Small gearboxes push a guidewire through rollers. Each needs a rear wall that also locates its lengthwise shafts. Four boxes per robot make 40 walls a year.

Datum: the row of roller shafts at the box's underside; y outward, z up. The housing's end face spans y -9 to 43 and z 0 to 48, with 4 mm radii on the top corners. It has M2 threads at y -4 and 38, z 43, and two 3 mm dowels at y 8 and 30, z 43.5, standing out 3 mm. The box's separate floor ends flush with it and has M2 threads at y -4 and 38, z 3. The shafts lie at (0, 27) and (22, 27), with ball bearings of 3 x 10 x 4 mm. Two of the four boxes have only the first shaft.

Bevel gears of 5 mm pitch radius, 4.2 mm at the middle of their teeth, load a shaft with up to 0.16 N m, and their thrust must end here. A sliding hood leaves 8 mm behind the housing.

Gear mesh depends on where this wall holds the shafts, so the bearing seats and dowel holes are cut in one milling set-up from 6061 bar. It is then anodised, with the bearing seats, dowel holes and screw seats masked.

The plate is 5 mm thick. Each seat is 4 mm deep, the bearing's full width, and a 1 mm shoulder remains behind it with a 7.5 mm hole. That shoulder takes the thrust. 0.16 N m on 4.2 mm is 38 N at the teeth, and 38 x tan 20° x sin 45° gives about 10 N endways. The seats are a light press fit, so the outer rings can't creep and the shafts keep their place.

The dowel holes have 0.04 mm of play and are blind, 3.4 mm deep. The four M2 heads are sunk 2.5 mm, which keeps the back flush and leaves 3 mm to the hood. Boxes with one shaft use the same plate with a seat left empty. That is cheaper than a second version.

The model, in build123d:

```python
"""End plate. Its x is the brief's y and its y the brief's z; its z runs toward the housing, whose end face is at z = 0."""

from math import acos, sin, tan
from build123d import *

def grid(us, vs):
    return [(u, v) for u in us for v in vs]


def level(points, z):
    return [(x, y, z) for x, y in points]


Z = Vector(0, 0, 1)
ADD = Mode.ADD
CUT = Mode.SUBTRACT
XY = Plane.XY
XZ = Plane.XZ
CLEAR = {2: 2.4, 3: 3.4, 4: 4.5, 5: 5.5, 6: 6.6, 8: 9, 12: 13}
COUNTERBORE = {2: 4.2, 3: 6, 4: 7.5, 5: 9.5, 6: 11, 8: 14}
SLIP = 0.04  # play of a dowel, added to its hole
B684, B623, B625, B686 = (4, 9, 4, 5.6), (3, 10, 4, 5.2), (5, 16, 5, 8.5), (6, 13, 5, 8.2)
SEAT_684, SEAT_623, SEAT_625, SEAT_686 = (size[1] - 0.01 for size in (B684, B623, B625, B686))  # N7
BOX_IN = -9
BOX_OUT = 43
BOX_H = 48
BOX_R = 4
BOX_PLATE = 5
BOX_FACE = [(BOX_IN, 0), (BOX_OUT, 0), (BOX_OUT, BOX_H, BOX_R), (BOX_IN, BOX_H, BOX_R)]
ROOF_SCREWS, FLOOR_SCREWS = grid((-4, 38), [43]), grid((-4, 38), [3])
LIFT_Y, LAY_Z = 22, 27
LAYSHAFTS = [(0, LAY_Z), (LIFT_Y, LAY_Z)]
BOX_DOWELS = grid((8, 30), [43.5])
DOWEL = (3, 6)
DOWEL_SLIP = DOWEL[0] + SLIP  # in the end plates


def aim(point, way=Z, across=None):
    """The place that puts a piece's origin at point and its z along way."""
    return Plane(origin=point, z_dir=way, x_dir=across).location


def corner(before, at, after):
    """Start, middle and end of the arc that rounds the corner at (u, v, radius)."""
    p = Vector(at[:2])
    if len(at) < 3 or not at[2]:
        return [p]
    a, b = (Vector(before[:2]) - p).normalized(), (Vector(after[:2]) - p).normalized()
    half = acos(a.dot(b)) / 2
    return [p + a * (at[2] / tan(half)), p + (a + b).normalized() * (at[2] / sin(half) - at[2]), p + b * (at[2] / tan(half))]


def outline(points):
    """A face through corners (u, v) or (u, v, radius)."""
    turns = [corner(points[k - 1], p, points[(k + 1) % len(points)]) for k, p in enumerate(points)]
    edges = []
    for last, turn in zip(turns[-1:] + turns, turns):
        if (turn[0] - last[-1]).length > 1e-6:
            edges.append(Edge.make_line(last[-1], turn[0]))
        if len(turn) == 3:
            edges.append(Edge.make_three_point_arc(*turn))
    face = Face(Wire(edges))
    return face if face.normal_at().Z > 0 else -face


def prism(points, start, end, plane=XY, mode=ADD):
    """An outline on a plane, extruded from start to end along the plane's normal."""
    face = outline(points) if isinstance(points, list) else points
    extrude(plane.offset(start) * face, amount=end - start, dir=plane.z_dir, mode=mode)


def rods(d, starts, way, length, mode=ADD):
    with Locations(*[aim(p, way) for p in starts]):
        Cylinder(d / 2, length, align=(Align.CENTER, Align.CENTER, Align.MIN), mode=mode)


def holes(d, mouths, way, depth):
    rods(d, mouths, way, depth, CUT)


def sunk_holes(m, mouths, way, depth, sink):
    """Clearance holes for cap screws, counterbored sink deep."""
    holes(CLEAR[m], mouths, way, depth)
    holes(COUNTERBORE[m], mouths, way, sink)


def turned(profile, mode=ADD, at=Location()):
    """A section of (radius, z) corners, revolved about z."""
    revolve(at * (XZ * outline(profile)), Axis.Z.located(at), mode=mode)


def seats(d, mouths, way, depth, lead=0.3):
    """Bearing seats with a lead-in chamfer."""
    for mouth in mouths:
        turned([(0, 0), (d / 2 + lead, 0), (d / 2, lead), (d / 2, depth), (0, depth)], CUT, aim(mouth, way))


with BuildPart() as p:
    prism(BOX_FACE, -BOX_PLATE, 0)
    seats(SEAT_623, level(LAYSHAFTS, 0), -Z, B623[2])
    holes(7.5, level(LAYSHAFTS, 0), -Z, BOX_PLATE)
    holes(DOWEL_SLIP, level(BOX_DOWELS, 0), -Z, DOWEL[1] / 2 + 0.4)
    sunk_holes(2, level(ROOF_SCREWS + FLOOR_SCREWS, -BOX_PLATE), Z, BOX_PLATE, 2.5)

result = p.part
```
